If the drive of a slide runs away toward the motor end, two elastic stops share the blow.
- Seat: a hole 9.4 mm across and 5 mm deep in an aluminium block; the stop must stay in without glue or screw.
- The carriage should first touch it 10 mm from the block's face.
- Metal meets metal 3 mm from that face, so 7 mm of squeeze is available.
- Load on each: 0.63 J from payload, screw and motor rotor, while the motor keeps pushing with 180 N.
- Surroundings: dry, with traces of grease.
- 1,200 a year, two in each slide.

A plain length of polyurethane cord is enough: 10 mm across, 15 mm long, sawn square. Five millimetres sit in the hole and ten stand free, which puts first contact where it is asked. The cord is 0.6 mm larger than the hole and holds by its own squeeze. Polyurethane stands grease.

At 90 Shore A, I take about 30 MPa in compression. The free part then has a stiffness of 78.5 × 30 / 10 = 235 N/mm. Setting ½ × 235 × x² equal to 630 + 180x N mm gives x = 3.2 mm, well within the 7 mm. The stiffness of such cord varies with speed and temperature, so this needs a drop or crash test.

CAD program (CadQuery, mm):

```python
"""Long bumper, along z from the bottom of its hole; the block's face is at z = 5."""

import cadquery as cq

STROKE = 100  # working stroke
OVERTRAVEL = 2.5  # free run from each end of the stroke to the bumpers
GIVE = 4  # the far bumpers can be squeezed so far before metal meets metal
BASE_L = 143
END_T = 12  # each end support
BUMPER_D = 10
BUMPER_DEEP = 5
SADDLE_L = 24
FAR_BLOCK_X = END_T + BASE_L
FAR_STOP = FAR_BLOCK_X - GIVE - SADDLE_L / 2  # the carriage's middle where it meets the bumpers
NEAR_STOP = FAR_STOP - STROKE - 2 * OVERTRAVEL
LONG_BUMPER_L = BUMPER_DEEP + NEAR_STOP - SADDLE_L / 2 - END_T  # depth in the hole, plus the way from the block's face to the carriage at first touch

result = cq.Workplane("XY").circle(BUMPER_D / 2).extrude(LONG_BUMPER_L)
```
